This disc is the load face of a machinery skate. A machine's foot or beam rests on it while the chassis turns below. Datum: centre of the load face, z up.
- Load: up to 117.7 kN, sometimes off centre. The load must not creep on the face.
- Thrust bearing, 140 × 180 mm, top at z = −22.
- Dirt ring, 181 × 280 mm, top at z = −20.2. It must be covered and must catch the rim if the disc tips.
- Pivot pin from below: spigot 59.96 mm, 5 mm high, above a flange at z = −22, with six M6 screws on a 110 mm circle.
- A grease nipple stands on the pin's axis up to z = −6.5 and must be reached from above.
- Two stop bars plug in from above, each by three 10 mm dowels 70 mm apart that reach down 16 mm; the rows are 209 mm apart.
- The pin must be removable by driving it down.

I make it a solid disc of S355, cut from plate and turned all over, because both faces must run true on the bearing. At 320 mm it overhangs the dirt ring by 20 mm all round.

The body is 20 mm thick, and a pad of 180 mm stands 2 mm below it. The pad puts normal loads on the bearing alone and leaves 0.2 mm over the ring, which meets the rim only when the disc tips.

Twelve V grooves, 10 mm apart and 1.2 mm deep, drain oil and water from under the load and let a soft mat bite. They give a bare steel foot no hold: steel slips on steel at about 0.15 of the weight, and the skate's drive pushes with up to 33 kN, a third of the weight of 10 t. On the bare face the load would therefore creep, so a loose rubber anti-slip mat of 190 × 240 × 5 mm always lies between load and disc, free of oil. With a friction of 0.6 it holds 59 kN under 10 t, against the push of 33 kN. Below 5.6 t on the disc the full push can still beat it, so the operator must stop at once if a lightly loaded skate jams. A foot that covers the mat presses on it with 2.6 N/mm² at 117.7 kN; the mat is rated for that, and a smaller foot needs one rated for its own higher pressure. The mat fits between the stop bars, which leave 194 mm, and lifts off for greasing. It is a bought part, which I ask the lead engineer to add to the skate's parts list; the other skates under the machine get the same mat, so that it stands level. Six holes of 10.2 mm, 17 mm deep, take the dowels with play, so the bars lift out by hand.

Underneath, a 60 mm recess centres the pin and six blind M6 threads hold it. An 18 mm hole opens the nipple to a grease gun. Two 9 mm holes, 36 mm apart, reach the spigot's top for a drift, and also hold the disc down while it is grooved.

The model, in FreeCAD:

```python
"""Turntable. Origin at the centre of the 20 mm body's underside, z up: the load face, the brief's datum, is at z = 20."""

import FreeCAD as App
import Part
from FreeCAD import Vector
from math import cos, radians, sin

LEAD_IN = 0.5
PITCH = {3: 0.5, 4: 0.7, 5: 0.8, 6: 1, 8: 1.25, 10: 1.5, 20: 2.5}
TABLE_D = 320
TABLE_T = 20
TABLE_EDGE = 1.5
GROOVES, GROOVE_DEPTH = range(40, 151, 10), 1.2  # drainage and bite for the loose anti-slip mat, 190 x 240 x 5, that lies under every load
STOP_SPAN = 209
STOP_PINS = (-70, 0, 70)
DOWEL_HOLE = (10.2, 17)
THRUST_D = 180
TABLE_PAD = 2  # under the disc, on the thrust bearing
NIPPLE_WELL = 18
PIVOT_SPIGOT = 60
PIVOT_SPIGOT_H = 5
PIVOT_PCD = 110
KNOCK_OUT, KNOCK_SPAN = 9, 36  # the disc is screwed down here for grooving, and the pivot pin driven out


def turned(*points):
    """A round piece from its half section (r, z)."""
    outline = [Vector(r, 0, z) for r, z in points]
    half = Part.Face(Part.makePolygon(outline + outline[:1]))
    return half.revolve(Vector(0, 0, 0), Vector(0, 0, 1), 360)


def drill_depth(d, depth):
    return depth + 2 * PITCH[d]


def tapped(d, depth):
    """A blind tapped hole from z = 0 down, with the tap drill's run-out and point."""
    core, deep = round(d - PITCH[d] + 0.01, 1) / 2, drill_depth(d, depth)
    return turned((0, 0), (d / 2, 0), (d / 2, -depth), (core, -depth), (core, -deep), (0, -deep - 0.6 * core))


def socket(d, depth):
    """A flat-bottomed locating bore from z = 0 down, with its lead-in."""
    return turned((0, 0), (d / 2 + LEAD_IN, 0), (d / 2, -LEAD_IN), (d / 2, -depth), (0, -depth))


def pair(span, middle=0):
    return (middle - span / 2, middle + span / 2)


PIVOT_HOLES = [(PIVOT_PCD / 2 * cos(radians(a)), PIVOT_PCD / 2 * sin(radians(a))) for a in range(0, 360, 60)]
STOP_HOLES = [(x, y) for y in pair(STOP_SPAN) for x in STOP_PINS]
PIVOT_TAP = 12

table = Part.makeCylinder(TABLE_D / 2, TABLE_T)
rim = [e for e in table.Edges if e.BoundBox.ZMin > TABLE_T - 0.01]
table = table.makeChamfer(TABLE_EDGE, rim)
pad = Part.makeCylinder(THRUST_D / 2, TABLE_PAD, Vector(0, 0, -TABLE_PAD))
table = table.fuse(pad).removeSplitter()

for r in GROOVES:
    table = table.cut(turned((r - GROOVE_DEPTH, TABLE_T), (r, TABLE_T - GROOVE_DEPTH), (r + GROOVE_DEPTH, TABLE_T)))

for x, y in STOP_HOLES:
    table = table.cut(Part.makeCylinder(DOWEL_HOLE[0] / 2, DOWEL_HOLE[1], Vector(x, y, TABLE_T - DOWEL_HOLE[1])))

through = TABLE_T + TABLE_PAD + 2
for x in pair(KNOCK_SPAN):
    table = table.cut(Part.makeCylinder(KNOCK_OUT / 2, through, Vector(x, 0, -TABLE_PAD - 1)))
table = table.cut(Part.makeCylinder(NIPPLE_WELL / 2, through, Vector(0, 0, -TABLE_PAD - 1)))

underside = App.Placement(Vector(0, 0, -TABLE_PAD), App.Rotation(Vector(1, 0, 0), 180))
table = table.cut(socket(PIVOT_SPIGOT, PIVOT_SPIGOT_H + 0.5).transformed(underside.toMatrix()))
for x, y in PIVOT_HOLES:
    place = underside * App.Placement(Vector(x, y, 0), App.Rotation())
    table = table.cut(tapped(6, PIVOT_TAP).transformed(place.toMatrix()))

result = table
Part.show(result)
```
